If control of the robot's shoulder fails, this block ends the swing. It stands on a fixed round flange behind the joint. Datum: joint axis, flange top z = 0, angles from straight back.

- A rubber buffer, 18 x 18 x 15 thick, is glued to each end. Their backs stand on radial planes at ±29°, centred at radius 55 and z = 13. A striker under the arm hits them squarely.
- Worst hit: about 7.6 kN along the tangent, an estimate.
- The flange is 116 across and 12 thick. It offers two 6 mm dowels standing 12 mm proud, at radius 52 and ±13°, and two M5 screws at radius 52 and ±22.5°.
- The reducer inside has radius 45. The arm's underside passes at z = 23. Behind, the top of the robot's base runs on under the flange at z = -12, and a cable fitting begins at radius 78.

Indoor use, 300 a year.

The space is a ring between the reducer and the cable fitting, so the block is a piece of a ring: radius 46 to 65, 22 high. That leaves 1 mm to the reducer and 1 mm under the arm. The ends are cut radially at ±29° to back the buffers fully.

The dowels take the blow and the screws only hold the block down. The push passes beside the dowels' middle, so they share it unevenly: the worse one carries about 6.3 kN, or 6,300 / (6 × 12) = 88 MPa on its hole. 6061-T6 bears that, and it mills quickly. The dowel holes are reamed 13 mm deep from below, so the pins don't bottom.

The screw heads sit in counterbores 5 mm deep, flush with the top, because the arm passes just above. A heel 18 mm wide hangs 11 mm down behind the flange's rim with 0.1 mm of play.

The block is black anodised.

The model, in FreeCAD:

```python
"""Shoulder stop. Two dowels take the blow, and two screws hold it down; its heel hangs behind the flange's rim. The origin is on the joint's axis."""

import math
import FreeCAD as App
import Part
from FreeCAD import Vector

CLEARANCE = {3: 3.4, 4: 4.5, 5: 5.5, 8: 9}
COUNTERBORE = {3: 6, 4: 8, 5: 9.5}
FIT = 0.03  # a dowel's reamed hole is this much over the dowel
REAM_STOCK, REAM_ROOM = 0.2, 0.6  # a reamed hole is drilled this much smaller and deeper
FLANGE_D, FLANGE_T, FLANGE_PCD, FLANGE_SCREWS = 116, 12, 104, 8
STOP_INNER_R, STOP_OUTER_R, STOP_ANGLE, STOP_H, STOP_HEEL = 46, 65, 29, 22, FLANGE_T - 1
HEEL_W = 18
STOP_SCREW = 5
STOP_DOWEL_D = 6
STOP_DOWEL_ANGLE = 13
STOP_DOWEL_DEPTH = 13
STOP_PLAY = 0.1
UP = Vector(0, 0, 1)
DOWN = Vector(0, 0, -1)


def circle_of(pcd, count):
    """Holes on a bolt circle, half a step off the x axis."""
    return at_angles(pcd, [(k + 0.5) * 360 / count for k in range(count)])


def at_angles(pcd, angles):
    return [(pcd / 2 * math.cos(math.radians(a)), pcd / 2 * math.sin(math.radians(a))) for a in angles]


def bore(body, points, z, direction, d, depth):
    """Flat-bottomed holes that go in the given direction from the height z."""
    return body.cut([Part.makeCylinder(d / 2, depth, Vector(x, y, z), direction) for x, y in points])


def drilled(body, points, z, direction, d, depth):
    """A blind hole that ends in the drill's point."""
    body = bore(body, points, z, direction, d, depth)
    return body.cut([Part.makeCone(d / 2, 0, 0.3 * d, Vector(x, y, z) + direction * depth, direction) for x, y in points])


def reamed(body, points, z, direction, d, depth):
    body = drilled(body, points, z, direction, round(d - REAM_STOCK, 1), depth + REAM_ROOM)
    return bore(body, points, z, direction, d, depth)


FLANGE_HOLES = circle_of(FLANGE_PCD, FLANGE_SCREWS)
SHOULDER_STOP_SCREWS = sorted(FLANGE_HOLES)[:2]  # the two rear flange screws also hold the stop
STOP_DOWELS = at_angles(FLANGE_PCD, [180 + j * STOP_DOWEL_ANGLE for j in (-1, 1)])


def ring(outer_r, inner_r, z, height):
    base = Vector(0, 0, z)
    return Part.makeCylinder(outer_r, height, base).cut(Part.makeCylinder(inner_r, height, base))


def shoulder_stop_body():
    """A piece of a ring round the reducer, with radial ends."""
    corners = [(0, 0)] + at_angles(4 * STOP_OUTER_R, (180 - STOP_ANGLE, 180 + STOP_ANGLE))
    points = [Vector(x, y, 0) for x, y in corners]
    wedge = Part.Face(Part.makePolygon(points + points[:1])).extrude(Vector(0, 0, STOP_H))
    return ring(STOP_OUTER_R, STOP_INNER_R, 0, STOP_H).common(wedge)


def heel():
    strip = Part.makeBox(FLANGE_D, HEEL_W, STOP_HEEL, Vector(-FLANGE_D, -HEEL_W / 2, -STOP_HEEL))
    return ring(STOP_OUTER_R, FLANGE_D / 2 + STOP_PLAY, -STOP_HEEL, STOP_HEEL).common(strip)


block = shoulder_stop_body().fuse(heel()).removeSplitter()
block = bore(block, SHOULDER_STOP_SCREWS, STOP_H, DOWN, CLEARANCE[STOP_SCREW], STOP_H)
block = bore(block, SHOULDER_STOP_SCREWS, STOP_H, DOWN, COUNTERBORE[STOP_SCREW], STOP_SCREW)
block = reamed(block, STOP_DOWELS, 0, UP, STOP_DOWEL_D + FIT, STOP_DOWEL_DEPTH)

result = block
Part.show(result)
```
